Nine air valves and three regulators sit in a sheet-steel cabinet. They need a common mount on its 395 × 205 mm floor, whose edges are bent up. Coordinates (x, y) in mm are from the floor's middle, x along its length.

- Valves, two M4 screws each, 32 apart along x: (−148, −62 and 72; 68 and 26), (−148, −16), (72, −16), (35, −62).
- Regulators, two M4 screws each, 38 apart along x: (150, −30), (150, 45), (−35, −42).
- All M4 screws reach 5 mm below the units.
- Four M5 screws pass through the floor into units outside: (−10, 50), (20, 50), (0, −10), (30, −10).
- Two 16 mm grommets stand up through the floor at (95, −70) and (−165, −60), and a 15 mm hexagon nut lies on it at (140, −68).
- All units must come off from the front.
- 20 a year.

Thin sheet can't hold an M4 thread, and loose nuts behind the floor would have to be held from outside. So the threads go into a plate of their own. At 6 mm it gives the screws their full 5 mm and keeps their points off the cabinet's floor.

Aluminium 6061 holds these light units, doesn't rust without paint, and weighs about 1.1 kg. The plate is 375 × 181 mm, which keeps its edges 10 and 12 mm inside the cabinet's outline, clear of the bends.

There are 24 M4 threads, two for each unit. Four 5.5 mm holes let the M5 screws through, and these same screws clamp the plate, so it needs no others. Three 28 mm openings clear the grommets and the nut.

The outline and openings are laser-cut, and the holes drilled and tapped. A changed valve layout is then only a changed file.

The model, in CadQuery:

```python
"""Cabinet plate. The valves are screwed to it."""

import cadquery as cq

SIDES = (-1, 1)
CLEAR = {4: 4.5, 5: 5.5, 6: 6.6, 8: 9, 10: 11, 12: 13.5, 16: 17.5}  # ISO 273 medium
SMALL_WAY = 16
SERVICE_BOLTS = 15
VALVE_PLATE_T = 6
CABINET = (395, 205, 120)
CABINET_VALVES, CABINET_REGULATORS = [(x, y) for y in (68, 26) for x in (-148, -62, 72)] + [(-148, -16), (72, -16), (35, -62)], [(150, -30), (150, 45), (-35, -42)]
CABINET_UNITS, CABINET_PORTS, BLEED_AT = [(5, 50), (15, -10)], [(95, -70), (-165, -60)], (140, -68)
VALVE = (70, 32, 25, 32)
REGULATOR = (50, 50, 45, 38)


def both(half):
    return (-half, half)


def valve_bolts(size, centres=((0, 0),)):
    """The two screws of valves that stand at the centres, with their length along x."""
    return [(x + side * size[3] / 2, y) for x, y in centres for side in SIDES]


UNIT_BOLTS = [(x + up, y) for x, y in CABINET_UNITS for up in both(SERVICE_BOLTS)]

plate = (
    cq.Workplane("XY")
    .box(CABINET[0] - 20, CABINET[1] - 24, VALVE_PLATE_T, centered=(True, True, False))
    .edges("|Z")
    .fillet(5)
    .faces(">Z")
    .workplane(origin=(0, 0, 0))
    .pushPoints(valve_bolts(VALVE, CABINET_VALVES) + valve_bolts(REGULATOR, CABINET_REGULATORS))
    .hole(4)
    .pushPoints(UNIT_BOLTS)
    .hole(CLEAR[5])
    .pushPoints([*CABINET_PORTS, BLEED_AT])
    .hole(SMALL_WAY + 12)
)

result = plate
```
